Design the piece that joins a dog's artificial leg to the column under its chest. The clinic must be able to free the leg, turn it to any direction and fix it again with one hand tool.

Datum: the column's flat bottom face; distances run downward.
- Column: flat to 65 mm diameter. Four M4 threads on a 48 mm circle start 7 mm inside it. There are sockets 3.6 mm deep for centring: 20.6 mm on the axis, and 4.6 mm at 21 mm from it, midway between two threads.
- Leg: a carbon tube, 30 mm outside, its end 22 mm down. Up to 16 mm of loose 29.4 mm discs stand on it, and their top needs a stop 6 mm down.
- Room: 70 mm down, 38 mm radius.
- Loads: 430 N up the tube, 27 N m at the datum, 5 N m of twist.
- Wet, −10 to 40 °C.
- 200 a year.

The bore, the clamp screw's hole and the nut's slot run in three directions, and 200 a year won't repay a mould for them. I print it in PA12, flange down, so the clamp's pull runs along the layers. The bore is finished to 30.1 mm.

The body is a cone 58 mm tall, from a 60 mm flange to a 36 mm mouth. The bore is 52 mm deep, so its floor is the stop and takes the 430 N. The clamp is left with twist, pull and bending: a 4 mm slit, and a lug with one M4 screw and four disc springs that follow creep. The lug's root has a 5 mm blend, which spreads the screw's pull. The nut sits in a slot and can't turn, so one key does the job.

The flange is relieved by 0.5 mm inside 35 mm diameter and bears on its rim, where it best resists tipping. A 20 mm spigot and a 4 mm key locate it.

The model, in CadQuery:

```python
"""Adapter. Fluted cone with a slit clamp for the 30 mm pylon; z = 0 is its mouth."""

import cadquery as cq

LEAD_IN = 0.6
PRINT_PLAY = 0.6  # on a diameter or a width
M4_CLEAR = 4.5
M4_NUT = (7, 2.2)  # square, DIN 562: side, thickness
DISC_D = 10
TUBE_D = 30
TUBE_LENGTH = 107
TUBE_SEAT = TUBE_D + 0.1  # bored for the 30 mm pylon, which slides in by hand
FOOT_HEIGHT = 86
FOOT_BORE_DEPTH = 35
TUBE_Z = FOOT_HEIGHT - FOOT_BORE_DEPTH
ADAPTER_Z = 122
ADAPTER_HEIGHT = 58
MOUTH_R, WAIST_R, FLANGE_R = 18, 22, 30
LUG_REACH, LUG_HEIGHT, LUG_CORNER, LUG_ROOT_R = 31.5, 16, 2, 5  # the wide blend at the root spreads the clamp's pull in unfilled nylon
CLAMP_X, HEAD_SINK = -22, 3.5
LUG_T = 22
NUT_SINK = 4.5
SCREW_CIRCLE, SCREW_POCKET, FLANGE_T = 48, DISC_D + PRINT_PLAY, 5
FLANGE_RELIEF_D = 35
FLANGE_RELIEF = 0.5
FLUTE, NICK = (42, 8, 27.5, 34, 13), (30, 2, 21.6, 21, 9.5)
SLIT = 4
SLIT_HEIGHT = 42
SPIGOT_D, SPIGOT_HEIGHT, KEY_D, KEY_X = 20, 3, 4, -21
SPACERS, SPACER_T = 4, 4  # the leg comes at full length; the fitter takes spacers out or puts them back, over 16 mm
TUBE_TOP = TUBE_Z + TUBE_LENGTH
CLAMP_DEPTH = TUBE_TOP + SPACERS * SPACER_T - ADAPTER_Z
CLAMP_HEAD = (CLAMP_X, HEAD_SINK - LUG_T / 2, LUG_HEIGHT / 2)
CLAMP_NUT = (CLAMP_X, LUG_T / 2 - NUT_SINK, LUG_HEIGHT / 2)


def screw_circle():
    return cq.Workplane("XY").polarArray(SCREW_CIRCLE / 2, 45, 360, 4)


def scallop(length, radius, out, height, lean):
    """The lens-shaped body that a flute is cut with, leaning on the cone's +x side."""
    return (
        cq.Workplane("XZ")
        .moveTo(0, -length / 2)
        .ellipseArc(radius, length / 2, -90, 90)
        .close()
        .revolve(360, (0, 0), (0, 1))
        .rotate((0, 0, 0), (0, 1, 0), lean)
        .translate((out, 0, height))
    )


flute, nick = scallop(*FLUTE), scallop(*NICK)
seat = ADAPTER_HEIGHT - FLANGE_T

lug = (
    cq.Workplane("YZ")
    .center(0, LUG_HEIGHT / 2)
    .rect(LUG_T, LUG_HEIGHT)
    .extrude(-LUG_REACH)
    .edges("|X and >Z")
    .fillet(LUG_CORNER)
)
lug_root = cq.selectors.BoxSelector(
    (-WAIST_R, -LUG_T / 2 - 1, LUG_CORNER), (-MOUTH_R / 2, LUG_T / 2 + 1, LUG_HEIGHT + 1)
)
adapter = (
    cq.Workplane("XZ")
    .moveTo(MOUTH_R, 0)
    .threePointArc((WAIST_R, ADAPTER_HEIGHT / 2), (FLANGE_R, ADAPTER_HEIGHT))
    .lineTo(0, ADAPTER_HEIGHT)
    .lineTo(0, 0)
    .close()
    .revolve(360, (0, 0), (0, 1))
    .union(lug)
    .edges(lug_root)
    .fillet(LUG_ROOT_R)
    .faces("<X")
    .edges()
    .fillet(LEAD_IN)
)

adapter = adapter.cut(screw_circle().circle(SCREW_POCKET / 2).extrude(seat))
adapter = adapter.cut(screw_circle().circle(M4_CLEAR / 2).extrude(ADAPTER_HEIGHT))
for angle in (45, 135, 225, 315):
    adapter = adapter.cut(flute.rotate((0, 0, 0), (0, 0, 1), angle))
for angle in (-90, 0, 90):
    adapter = adapter.cut(nick.rotate((0, 0, 0), (0, 0, 1), angle))

# spigot and key locate it under the column, on which only the flange's rim bears
top = cq.Workplane("XY", origin=(0, 0, ADAPTER_HEIGHT))
relief_floor = cq.Workplane("XY", origin=(0, 0, ADAPTER_HEIGHT - FLANGE_RELIEF))
adapter = (
    adapter.cut(relief_floor.circle(FLANGE_RELIEF_D / 2).extrude(FLANGE_RELIEF))
    .union(relief_floor.circle(SPIGOT_D / 2).extrude(FLANGE_RELIEF + SPIGOT_HEIGHT))
    .union(top.center(KEY_X, 0).circle(KEY_D / 2).extrude(SPIGOT_HEIGHT))
    .edges(">Z")
    .chamfer(LEAD_IN)
)

# the bore's floor takes the tube's thrust
bore = (
    cq.Workplane("XZ")
    .polyline(
        [
            (0, 0),
            (TUBE_SEAT / 2 + LEAD_IN, 0),
            (TUBE_SEAT / 2, LEAD_IN),
            (TUBE_SEAT / 2, CLAMP_DEPTH),
            (0, CLAMP_DEPTH),
        ]
    )
    .close()
    .revolve(360, (0, 0), (0, 1))
)
slit = (
    cq.Workplane("YZ")
    .moveTo(-SLIT / 2, 0)
    .lineTo(SLIT / 2, 0)
    .lineTo(SLIT / 2, SLIT_HEIGHT)
    .threePointArc((0, SLIT_HEIGHT + SLIT / 2), (-SLIT / 2, SLIT_HEIGHT))
    .close()
    .extrude(-LUG_REACH)
)
adapter = adapter.cut(bore).cut(slit)

# the screw's washer and disc springs lie in the front ear; the nut slides into the rear ear from its end, and can't turn there
clamp_head = cq.Workplane("XZ", origin=CLAMP_HEAD)
side, height = (size + PRINT_PLAY for size in M4_NUT)
nut_slot = (
    cq.Workplane("XZ", origin=CLAMP_NUT)
    .center((side - LUG_REACH) / 2, 0)
    .rect(LUG_REACH, side)
    .extrude(-height)
    .edges("|Y")
    .fillet(LEAD_IN)
)
adapter = (
    adapter.cut(clamp_head.circle(M4_CLEAR / 2).extrude(LUG_T, both=True))
    .cut(clamp_head.circle(SCREW_POCKET / 2).extrude(LUG_T))
    .cut(nut_slot)
)

result = adapter
```
